First gear of a micro servo's train, on the motor shaft. Datum, mm: z along the shaft, as in the servo's layout.

- Shaft Ø0.8 with a Ø0.9 knurl, end at z −0.55. The motor's Ø3 boss ends at z −1.9.
- Drives an acetal wheel 2.7 away: 26 teeth, module 0.15, 20°, shift −0.4, tip Ø4.12, z −0.25 to 0.65. Ratio 2.6:1.
- That wheel carries a smaller gear below it, tip Ø2.67, z −1.3 to −0.25.
- Another wheel passes above, from z 0.7.
- The motor goes in with this part already on it, through a Ø2.98 hole.
- 0.36 mN m at stall, 24,000 rpm, both ways; lightly greased.
- Fitted with a hand press, 50,000 times a year.

Ten teeth of module 0.15 leave a root of about 1.2 mm diameter. Over a 0.8 mm shaft that would be a 0.2 mm wall, likely to split at the knurl. So the teeth stand beyond the shaft's end, solid, from z −0.45 to 0.4, and a hub below them grips the shaft.

The hub is 2.4 mm across, with a blind 0.78 mm bore that the knurl bites into. It passes the 2.98 mm hole and clears the small gear beside it by about 0.16 mm. Its top stays 0.2 mm under the driven wheel, and its foot 0.2 mm above the motor's boss.

It is moulded in PA6, which runs well against acetal. The gate sits in a notch 0.4 mm deep in the hub's end, so its stub cannot touch the motor. The teeth are shifted out by 0.4 module, which thickens their roots; the wheel's equal shift inward holds the 2.7 mm centre distance.

CAD program (CadQuery, mm):

```python
"""Motor pinion."""

from math import acos, cos, degrees, pi, radians, sin, tan
import cadquery as cq

STAGES = [(0.15, 10, 26, 1.91, 4.12), (0.18, 12, 38, 2.67, 7.06), (0.18, 12, 38, 2.67, 7.06), (0.25, 9, 27, 2.93, 7.04), (0.3, 8, 22, 3.2, 6.94)]
PRESSURE_ANGLE, SHIFT, BACKLASH = 20, 0.4, 0.02  # pinions are shifted out and wheels in; the bores' play adds to the backlash
PINION_ROOT = 1.0
TIP_CLEARANCE = 0.25
CENTRES = [module * (pinion + wheel) / 2 for module, pinion, wheel, *_ in STAGES]
PIN_PRESS = 0.02
WHEEL_GAP = 0.25
WHEEL_1 = (-0.25, 0.65)
PINION_HUB_D, PINION_Z = 2.4, (-1.7, -0.45, WHEEL_1[1] - WHEEL_GAP)  # hub, teeth, top
PINION_NOTCH_WIDTH, PINION_NOTCH_DEPTH = 0.7, 0.4  # in the hub's end; keeps the gate's stub off the motor
LEAD_IN = 0.1
LEAD_IN_DEPTH = 0.3
MOTOR_SHAFT_D = 0.8
MOTOR_SHAFT_Z = -0.55


def polar(radius, angle):
    return radius * cos(radians(angle)), radius * sin(radians(angle))


def gear_outline(module, teeth, shift, tip_r, root_r, root_gap):
    """Involute teeth that flare into round roots, one tooth on +x."""
    alpha = radians(PRESSURE_ANGLE)
    base_r = module * teeth / 2 * cos(alpha)
    foot_r, flank_r, step = root_r + module / 4, max(base_r, root_r + module / 2), 360 / teeth
    foot = step / 2 - degrees(root_gap * module / 2 / foot_r)
    radii = [flank_r + (tip_r - flank_r) * (k / 4) ** 1.5 for k in range(5)]

    def half(radius):
        slope = acos(min(base_r / radius, 1))
        return degrees((pi / 2 + 2 * shift * tan(alpha) - BACKLASH / module / 2) / teeth + tan(alpha) - alpha - tan(slope) + slope)

    outline = cq.Workplane("XY").moveTo(*polar(foot_r, -foot))
    for k in range(teeth):
        at = k * step
        rise = [polar(r, at - half(r)) for r in radii]
        fall = [polar(r, at + half(r)) for r in reversed(radii)]
        outline = (
            outline.lineTo(*rise[0])
            .threePointArc(rise[1], rise[2])
            .threePointArc(rise[3], rise[4])
            .lineTo(*fall[0])
            .threePointArc(fall[1], fall[2])
            .threePointArc(fall[3], fall[4])
            .lineTo(*polar(foot_r, at + foot))
            .threePointArc(polar(root_r, at + step / 2), polar(foot_r, at + step - foot))
        )
    return outline.close()


def pinion_outline(stage):
    module, teeth, _, tip_d, mate_d = STAGES[stage]
    return gear_outline(module, teeth, SHIFT, tip_d / 2, CENTRES[stage] - mate_d / 2 - TIP_CLEARANCE * module, PINION_ROOT)


low, teeth, high = PINION_Z
bore_r = (MOTOR_SHAFT_D - PIN_PRESS) / 2  # the shaft's knurl bites into it

toothing = pinion_outline(0).extrude(high - teeth).translate((0, 0, teeth))
hub = cq.Workplane("XY", origin=(0, 0, low)).circle(PINION_HUB_D / 2).extrude(teeth - low)
bore = (
    cq.Workplane("XZ")
    .polyline([
        (0, low),
        (bore_r + LEAD_IN, low),
        (bore_r, low + LEAD_IN_DEPTH),
        (bore_r, MOTOR_SHAFT_Z),
        (0, MOTOR_SHAFT_Z),
    ])
    .close()
    .revolve(360, (0, 0, 0), (0, 1, 0))
)
notch = cq.Workplane("XY", origin=(0, 0, low)).box(
    PINION_HUB_D, PINION_NOTCH_WIDTH, PINION_NOTCH_DEPTH, centered=(False, True, False)
)

result = hub.union(toothing).cut(bore).cut(notch)
```
